- Job: close the underside of a welded steel foot that carries a robot's beam.
- Datum: x = 0 at the side plates' upright front edge, z = 0 on the sole plate.
- The two side plates are 12 mm thick and stand 92 mm apart inside. Their edge rises from (0, 0) to (0, 66), turns through an inner radius of 26, and climbs straight to (908, 99).
- A top plate, 14.5 mm thick, lies above, underside at z = 112.5. Six pairs of M8 socket screws enter it from below, at x = 78 to 878 in steps of 160, 18 either side of the middle. Their 13 mm heads are 8 high, and all must stay within reach.
- Load: up to 420 N·m of twist along the foot, shared with the beam.
- Indoors, painted with the foot. 300 a year.

The piece has to follow the side plates and still let a key through. One 3 mm strip of S235, laser-cut 92 wide and rolled once at the knee, does both.

It lies about 4 mm inside the side plates' edges, which leaves a ledge for the fillet weld. The knee's inner radius is therefore 26 + 4 = 30.

Ten holes of 18 mm sit under the first five pairs of screws; a 13 mm head passes through with its key. The strip ends at x = 748, so the last pair is reached from the open tail.

Thickness is checked near the tail, where the closed section is only about 104 × 22 mm. If the foot took all 420 N·m, the wall would carry 420,000 / (2 × 2,330) = 90 N/mm, or 30 MPa. Across a pair of holes that becomes about 49 MPa, so 3 mm is enough. The edges get a 0.3 mm chamfer for hands and paint.

The part in FreeCAD (millimetres):

```python
"""Foot belly, drawn in the robot's frame: the brief's x = 0, z = 0 lies at x = 402, z = 353 here."""

import FreeCAD as App
import Part
from FreeCAD import Vector

EDGE_BREAK = 0.3  # on the large laser-cut pieces that a hand meets: too long to tumble, they are brushed or dressed at the bench before coating
SOLE_Z = (335, 353)
FOOT_INSIDE = 46
BELLY, BELLY_T, BELLY_R, BELLY_HOLE = [(398, SOLE_Z[1]), (398, 423), (1150, 450)], 3, 30, 18
BEAM_SCREWS = [(x, y) for x in (170, 215, 480, 640, 800, 960, 1120, 1280) for y in (-18, 18)]


def folded(path, t, radius):
    """The section of a sheet with one bend: path runs along its inner face, and the metal lies on its left."""
    start, knee, tip = path
    before, after = [Vector(-way.z, 0, way.x) for way in ((knee - start).normalize(), (tip - knee).normalize())]
    centre = knee - (before + after) * (radius / (1 + before.dot(after)))
    middle = (before + after).normalize()

    # both ends of the bend and its middle, on the inner and the outer face
    a, b, c = [centre + way * radius for way in (before, middle, after)]
    d, e, f = [centre + way * (radius + t) for way in (before, middle, after)]
    far_start, far_tip = start + before * t, tip + after * t
    return Part.Face(Part.Wire([
        Part.LineSegment(start, a).toShape(),
        Part.Arc(a, b, c).toShape(),
        Part.LineSegment(c, tip).toShape(),
        Part.LineSegment(tip, far_tip).toShape(),
        Part.LineSegment(far_tip, f).toShape(),
        Part.Arc(f, e, d).toShape(),
        Part.LineSegment(d, far_start).toShape(),
        Part.LineSegment(far_start, start).toShape(),
    ]))


foot, knee, tip = [Vector(x, 0, z) for x, z in BELLY]
slope = (tip - knee).normalize()
normal = Vector(-slope.z, 0, slope.x)

section = folded([foot, knee, tip], BELLY_T, BELLY_R)
belly = section.translated(Vector(0, -FOOT_INSIDE, 0)).extrude(Vector(0, 2 * FOOT_INSIDE, 0))

under = [knee + slope * ((x - knee.x) / slope.x) + Vector(0, y, 0) for x, y in BEAM_SCREWS if knee.x < x < tip.x]
belly = belly.cut([Part.makeCylinder(BELLY_HOLE / 2, BELLY_T + 2, point - normal, normal) for point in under])  # for the key


def raw(edge):
    """Whether an edge lies on the sheet's outline or round a hole, and not across its thickness."""
    if abs(edge.Length - BELLY_T) < 0.01:
        return False
    middle = edge.CenterOfMass
    on_side = abs(middle.y) > FOOT_INSIDE - 0.01
    on_end = middle.z < foot.z + 0.01 or middle.x > tip.x - 1
    return edge.isClosed() or on_side or on_end


belly = belly.makeChamfer(EDGE_BREAK, [edge for edge in belly.Edges if raw(edge)])

result = belly
Part.show(result)
```
